The body of a servo motor holds its stator, joins the front flange at 0 to the rear shield at 218 mm, and sheds heat to still air; 3,000 are needed a year. From the front face and axis, it grips a steel stack 125.2 mm across from 82 to 152 mm, against 44 Nm at up to 120 °C, and takes 8 mm long registers for bores of 124 mm in front and 126 mm behind, with eight M6 screws at (±62.3, ±35.5) and (±35.5, ±62.3) and a 4 mm dowel at (64.5, 20) at each end. On top, a connector box with a 40.4 by 39.4 mm foot, which reaches from 159.3 to 199.7 mm and has 4 mm corner radii, needs M4 threads at 163.5 and 194.5 mm, 15.5 mm either side, an earth thread at 177 mm, 11 mm aside, and a 14 mm lead opening at 192 mm; resin fills the bore to 184 mm, and M10 screws with 20 mm washers pass along (±58.3, ±58.3) outside the body, which stays within 140 mm square.

The section is the same from end to end, so I extrude it in 6063-T6, saw it and bore it in one chucking. Walls 47 mm from the axis hollow out the corners and leave 11.3 mm to each M10 axis. Twenty-four grooves, 3.5 mm deep, add about a quarter to the cooling surface.

The bore grows from 124 to 125 to 126 mm toward the rear. The stack drops into the heated body from that end and lands on a shoulder at 82 mm. Its 0.2 mm interference shrinks by 0.0014 mm a kelvin, which leaves 0.06 mm at 120 °C.

The box and earth threads are blind, so resin cannot enter them. Their seat is milled 0.3 mm deep and kept free of paint for earth contact. The lead opening starts 1 mm behind the resin. Each M6 hole lies under a groove, with 1.2 mm of metal between them.

The part in FreeCAD (millimetres):

```python
"""Housing."""

import math
import FreeCAD as App
import Part
from FreeCAD import Vector

PITCH = {2.5: 0.45, 3: 0.5, 4: 0.7, 6: 1, 12: 1.75}
FRAME = 140
FLANGE_T = 18
TIE_FAR = 62.3
TIE_NEAR = 35.5
DOWEL_XY = (64.5, 20)
DOWEL_D = 4
HOUSING_DOWEL = 5.5
HOUSING_L = 218
HOLLOW_AT, HOLLOW_R = 47, 10
STRIP_W, FIN_PITCH, FIN_GAP, FIN_DEPTH, FINS = 56, 6.3, 4.3, 3.5, 3
FRONT_BORE_D = 124
REAR_BORE_D = 126
REAR_BORE_L = 10
TIE_THREAD = 16
OPENING_AT = 210
OPENING_D = 14
BOX_SEAT_DEPTH, BOX_SEAT_PLAY = 0.3, 0.1  # milled seat of box and earth lug, kept free of paint
EARTH_AT, EARTH_Y, EARTH_THREAD, BOX_THREAD, TAP_ROOM = 195, 11, 5.8, 6.8, 1.1  # blind, so that no resin gets in
STATOR_D = 125
STACK_AT = 100
BOX_AT = 197
BOX_SCREWS = 15.5
FOOT = (-19.7, 20.7, 39.4)
FOOT_CORNER = 4


def polar(radius, angle):
    return radius * math.cos(math.radians(angle)), radius * math.sin(math.radians(angle))


def turned(points, angle):
    """The corners, turned about the origin."""
    c, s = polar(1, angle)
    return [(x * c - y * s, x * s + y * c, *rest) for x, y, *rest in points]


def fourfold(eighth):
    """A square-symmetric outline from its corners between 0 and 45 degrees."""
    quarter = eighth + [(y, x, *rest) for x, y, *rest in reversed(eighth) if x != y]
    return [corner for k in range(4) for corner in turned(quarter, 90 * k)]


TIE_HOLES = fourfold([(TIE_FAR, TIE_NEAR)])
BOX_HOLES = fourfold([(BOX_SCREWS, BOX_SCREWS)])


def outline(points, plane=App.Placement()):
    """A face through right-angled, rounded corners (x, y, radius)."""
    corners = [Vector(x, y, 0) for x, y, radius in points]
    arcs = []
    for i, corner in enumerate(corners):
        radius = points[i][2]
        back = (corners[i - 1] - corner).normalize()
        ahead = (corners[(i + 1) % len(corners)] - corner).normalize()
        middle = corner + (back + ahead) * (radius * (1 - math.sqrt(0.5)))
        arcs.append((corner + back * radius, middle, corner + ahead * radius))
    edges = []
    for i, arc in enumerate(arcs):
        edges.append(Part.Arc(*arc).toShape())
        edges.append(Part.LineSegment(arc[2], arcs[(i + 1) % len(arcs)][0]).toShape())
    face = Part.Face(Part.Wire(edges))
    face.Placement = plane
    return face


def section(points):
    """A half section through corners (radius, z), to revolve."""
    corners = [Vector(radius, 0, z) for radius, z in points]
    return Part.Face(Part.makePolygon(corners + corners[:1]))


def oblong(front, rear, width, radius):
    """Corners of a rectangle that lies evenly about the x axis."""
    return [(x, y, radius)
            for x, y in ((front, -width / 2), (rear, -width / 2), (rear, width / 2), (front, width / 2))]


def drill_depth(size, thread):
    return thread + 2 * PITCH[size]


def holes(plane, spots, diameter, depth):
    """Plain holes in the face whose outward normal is the plane's z."""
    inward = plane.Rotation.multVec(Vector(0, 0, -1))
    return [Part.makeCylinder(diameter / 2, depth, plane.multVec(Vector(x, y, 0)), inward) for x, y in spots]


def tapped_holes(plane, spots, size, thread):
    """Blind tapped holes in the face whose outward normal is the plane's z."""
    return (holes(plane, spots, size, thread)
            + holes(plane, spots, size - PITCH[size], drill_depth(size, thread)))


def front_face(z):
    """The plane of a face that looks to the front; a spot (x, y) on it lies at (x, -y)."""
    return App.Placement(Vector(0, 0, z), App.Rotation(Vector(1, 0, 0), 180))


def flipped(spots):
    return [(x, -y) for x, y in spots]


def housing_outline():
    """The extruded section: three grooves on each side of a flat strip, and a hollow at each corner."""
    top, floor = FRAME / 2, FRAME / 2 - FIN_DEPTH
    eighth = []
    for k in range(FINS):
        near = STRIP_W / 2 + k * FIN_PITCH
        eighth += [(top, near, 0.5), (floor, near, 1), (floor, near + FIN_GAP, 1), (top, near + FIN_GAP, 0.5)]
    return fourfold(eighth + [(top, HOLLOW_AT, 1), (HOLLOW_AT, HOLLOW_AT, HOLLOW_R)])


HOUSING_BORE = [
    (REAR_BORE_D / 2 + 0.4, HOUSING_L), (REAR_BORE_D / 2, HOUSING_L - 1), (REAR_BORE_D / 2, HOUSING_L - REAR_BORE_L),
    (STATOR_D / 2, HOUSING_L - REAR_BORE_L - 2), (STATOR_D / 2, STACK_AT - FLANGE_T), (FRONT_BORE_D / 2, STACK_AT - FLANGE_T),
    (FRONT_BORE_D / 2, 1), (FRONT_BORE_D / 2 + 0.4, 0)]
HOUSING_REAR = App.Placement(Vector(0, 0, HOUSING_L), App.Rotation())
# x runs along the housing, z points out of its top
BOX_SEAT = App.Placement(Vector(0, FRAME / 2 - BOX_SEAT_DEPTH, BOX_AT - FLANGE_T),
                         App.Rotation(Vector(0, 0, 1), Vector(1, 0, 0), Vector(0, 1, 0), "ZXY"))
BOX_THREADS = [(BOX_HOLES, BOX_THREAD), ([(EARTH_AT - BOX_AT, EARTH_Y)], EARTH_THREAD)]


def foot_outline(grown=0):
    """Corners of the box's foot."""
    return oblong(FOOT[0] - grown, FOOT[1] + grown, FOOT[2] + 2 * grown, FOOT_CORNER + grown)


housing = outline(housing_outline()).extrude(Vector(0, 0, HOUSING_L))
bore = section([(0, HOUSING_L), *HOUSING_BORE, (0, 0)])
housing = housing.cut(bore.revolve(Vector(0, 0, 0), Vector(0, 0, 1), 360))

# Screws and dowels of both shields
cuts = tapped_holes(front_face(0), TIE_HOLES, 6, TIE_THREAD)
cuts += tapped_holes(HOUSING_REAR, TIE_HOLES, 6, TIE_THREAD)
cuts += holes(front_face(0), flipped([DOWEL_XY]), DOWEL_D, HOUSING_DOWEL)
cuts += holes(HOUSING_REAR, [DOWEL_XY], DOWEL_D, HOUSING_DOWEL)
housing = housing.cut(cuts)

# Bare seat, lead opening, and the blind threads for box and earth
housing = housing.cut(outline(foot_outline(BOX_SEAT_PLAY), BOX_SEAT).extrude(Vector(0, BOX_SEAT_DEPTH, 0)))
cuts = holes(BOX_SEAT, [(OPENING_AT - BOX_AT, 0)], OPENING_D, 12)
for spots, thread in BOX_THREADS:
    cuts += holes(BOX_SEAT, spots, 4, thread)
    cuts += holes(BOX_SEAT, spots, 4 - PITCH[4], thread + TAP_ROOM)
housing = housing.cut(cuts)

result = housing.removeSplitter()
Part.show(result)
```
